- Job: closed housing and heat sink for a drone motor's speed controller, hung under the arm mount. Datum: outer bottom face, z up, on the rotor axis.
- Arm mount: 89.94 mm spigot comes down to z = 27, its rim to z = 31.2. Four M3 × 35 countersunk screws from below, 80 mm circle, at 45°.
- Board: 80 mm disc, underside at z = 11.1, M3 × 6 screws at (±13.5, ±32); edge notches of 6 mm radius centred at radius 41, at 45°.
- Six transistors, 9.9 × 11.7, hang under it to z = 8.8, at x = 0 and ±12, y = ±11. Together they lose 9 W in hover and 27 W in bursts.
- Spray bracket underneath: two M3 screws at (−22, ±14).
- Width limit 105 mm.
- Rain, chemical mist, 40 °C air; inside stays dry but must breathe.
- 1,500 a year.

Heat has to leave through the bottom and water has to stay out, so floor, ribs and wall are one piece with no seam. It is turned from 6061-T6 bar to 95 across and 31 high, then milled on both sides and anodised.

A 56 × 42 plinth rises to z = 8, which leaves 0.8 under the transistors for gap filler. Outside, twelve pockets 3 deep leave ribs 1.5 wide and a 1.5 skin, and add about 40% to the cooling face.

The wall is 2.75 thick. Near the rim a groove of 91.5 squeezes a 1 mm O-ring by 22% on the mount's spigot. Four 10 mm bosses carry the mount at z = 27, each with a 1.2 deep seat for a 1.5 mm O-ring round its screw. The bracket's threads are blind: drilled 5.8 into 8 mm of metal. A 6 mm hole between them takes a vent membrane on the inside. This hole has no boss of its own: an 8.5 boss would end flush with the bracket's two, so a flat bracket would lie on it with no gap and shut the vent. Instead the hole cuts through its rib, opens into the 3 deep pockets on both sides, and breathes along them past the bracket.

The part in build123d (millimetres):

```python
"""Pod."""

from math import cos, hypot, radians, sin
from build123d import *

LEAD_IN = 0.4
CLEARANCE = {3: 3.4, 4: 4.5, 5: 5.3}
PITCH = {3: 0.5, 4: 0.7, 5: 0.8}
DIAGONALS = (45, 135, 225, 315)
POD_D, POD_H, POD_CHAMFER, POD_EDGE = 95, 31, 3, 0.6
RIBS, RIB_W, POCKET_DEPTH, POCKET_R, POCKET_CORNER, POCKET_FILLET = 12, 1.5, 3, 43.2, 1.8, 0.5
COVER_HUB_R, RECESS_D, COVER_BOSS_D = 11.5, 16, 7.5
SHORT_POCKETS = {2: (17, 3), 9: (23, 6)}  # pocket number: inner radius, inner corner
COVER_PCD = 80
COVER_HEAD_D = 6
NOZZLE_X, NOZZLE_Y, NOZZLE_THREAD = -22, 14, 5  # two M3 for a spray nozzle bracket
VENT_HOLE_D = 6  # without a boss: it opens into the pockets beside its rib, so a flat bracket can't shut it
SPARE_HOLES = ((4.5, -17.5), (4.5, 11.5))
SPARE_DEPTH = 5.5  # blind, so that the pod stays shut
POD_BORE, POD_ROOM, POD_FLOOR, BOSS_D, BOSS_R, BOSS_BLEND = 90, 89.5, 4.5, 10, 41, 3.5
PLINTH_L, PLINTH_W, PLINTH_TOP, PLINTH_CORNER = 56, 42, 8, 10
POST_D, POST_X, POST_Y, POST_THREAD = 7, 13.5, 32, 5.3
SEAL_GROOVE_D = 91.5
SEAL_GROOVE_W = 1.4
SEAL_Z = 28.9
LEDGE_DEPTH = 4
FACE_SEAT_DEPTH = 1.2
SCREW_SEAT_D = 6.4
FET_H = 2.3
FILLER_GAP = 0.8
LEDGE_Z = POD_H - LEDGE_DEPTH
FET_Z = PLINTH_TOP + FILLER_GAP
BOARD_Z = FET_Z + FET_H


def polar(r, angle, across=0):
    a = radians(angle)
    return r * cos(a) - across * sin(a), r * sin(a) + across * cos(a)


def corners(x, y):
    return [(x, y), (-x, y), (-x, -y), (x, -y)]


def drilled_depth(d, thread):
    """A blind hole runs on past its thread, to give the tap room."""
    return thread + 1.6 * PITCH[d]


COVER_SCREWS = [polar(COVER_PCD / 2, a) for a in DIAGONALS]
NOZZLE_HOLES = [(NOZZLE_X, NOZZLE_Y), (NOZZLE_X, -NOZZLE_Y)]
POSTS = corners(POST_X, POST_Y)


def radius_of(vertex):
    return hypot(vertex.X, vertex.Y)


def kinks(sketch):
    """The corners of a sketch, without the points where its edges run on smoothly."""
    ends, found = [(e.position_at(t), e.tangent_at(t)) for e in sketch.edges() for t in (0, 1)], []
    for vertex in sketch.vertices():
        one, other = [tangent for point, tangent in ends if (point - Vector(vertex)).length < 1e-4]
        if abs(one.dot(other)) < 0.999:
            found.append(vertex)
    return found


def half_section(*points):
    """The outline of a turned piece from (radius, z) or (radius, z, chamfer)."""
    outline = []
    for before, here, after in zip(points[-1:] + points[:-1], points, points[1:] + points[:1]):
        corner = Vector(here[:2])
        outline += [corner + (Vector(p[:2]) - corner).normalized() * here[2] for p in (before, after)] if here[2:] else [corner]
    with BuildSketch(Plane.XZ) as section:
        with BuildLine():
            Polyline(*outline, close=True)
        make_face()
    return section.sketch


def cover_pocket(number):
    inner_r, inner_corner = SHORT_POCKETS.get(number, (COVER_HUB_R, POCKET_CORNER))
    with BuildSketch() as pocket:
        Polygon((0, 0), polar(POD_D, number * 360 / RIBS), polar(POD_D, (number + 1) * 360 / RIBS), align=None)
        Circle(POCKET_R, mode=Mode.INTERSECT)
        Circle(inner_r, mode=Mode.SUBTRACT)
        for rib in (number, number + 1):
            Rectangle(POD_D, RIB_W, rotation=rib * 360 / RIBS, mode=Mode.SUBTRACT)
        with Locations(*COVER_SCREWS, *NOZZLE_HOLES):
            Circle(COVER_BOSS_D / 2, mode=Mode.SUBTRACT)
        fillet([v for v in kinks(pocket) if radius_of(v) < inner_r + 0.1], inner_corner)
        fillet(kinks(pocket), POCKET_CORNER)
    return pocket.sketch


def bossed_room(d):
    """A round room with the four bosses of the cover screws."""
    with BuildSketch() as room:
        Circle(d / 2)
        with PolarLocations(BOSS_R, 4, DIAGONALS[0]):
            Circle(BOSS_D / 2, mode=Mode.SUBTRACT)
        fillet(kinks(room), BOSS_BLEND)
    return room.sketch


def plinth_outline():
    with BuildSketch() as plinth:
        RectangleRounded(PLINTH_L, PLINTH_W, PLINTH_CORNER)
    return plinth.sketch


bore_r, ledge = POD_BORE / 2, LEDGE_Z
groove_low, groove_high = SEAL_Z - SEAL_GROOVE_W / 2, SEAL_Z + SEAL_GROOVE_W / 2
with BuildPart() as pod:
    revolve(half_section(
        (0, 0), (POD_D / 2, 0, POD_CHAMFER), (POD_D / 2, POD_H, POD_EDGE), (bore_r, POD_H, LEAD_IN),
        (bore_r, groove_high), (SEAL_GROOVE_D / 2, groove_high), (SEAL_GROOVE_D / 2, groove_low), (bore_r, groove_low),
        (bore_r, ledge), (0, ledge)), Axis.Z)
    # cooling ribs
    with BuildPart(mode=Mode.SUBTRACT) as pockets:
        with BuildSketch():
            add([cover_pocket(number) for number in range(RIBS)])
            Circle(RECESS_D / 2)
        extrude(amount=POCKET_DEPTH)
        fillet(pockets.edges().group_by(Axis.Z)[-1], POCKET_FILLET)
    # the controller's room, with the plinth under the transistors and the board's posts
    extrude(Pos(Z=POD_FLOOR) * bossed_room(POD_ROOM), ledge - POD_FLOOR, dir=(0, 0, 1), mode=Mode.SUBTRACT)
    extrude(Pos(Z=POD_FLOOR) * plinth_outline(), PLINTH_TOP - POD_FLOOR)
    with BuildSketch(Plane.XY.offset(POD_FLOOR)), Locations(*POSTS):
        Circle(POST_D / 2)
    extrude(amount=BOARD_Z - POD_FLOOR)
    with Locations(*[(x, y, BOARD_Z) for x, y in POSTS]):
        Hole(3 / 2, POST_THREAD)
        Hole((3 - PITCH[3]) / 2, drilled_depth(3, POST_THREAD))
    # holes in the cover
    for points, depth in ((COVER_SCREWS, POD_H), (SPARE_HOLES, SPARE_DEPTH)):
        with Locations(*[Pos(x, y) * Rot(X=180) for x, y in points]):
            CounterSinkHole(CLEARANCE[3] / 2, COVER_HEAD_D / 2, depth, counter_sink_angle=90)
    with Locations(*[(x, y, ledge) for x, y in COVER_SCREWS]):
        Hole(SCREW_SEAT_D / 2, FACE_SEAT_DEPTH)
    with Locations((NOZZLE_X, 0)):
        Hole(VENT_HOLE_D / 2)
    with Locations(*NOZZLE_HOLES):
        Hole(3 / 2, NOZZLE_THREAD)
        Hole((3 - PITCH[3]) / 2, drilled_depth(3, NOZZLE_THREAD))

result = pod.part
```
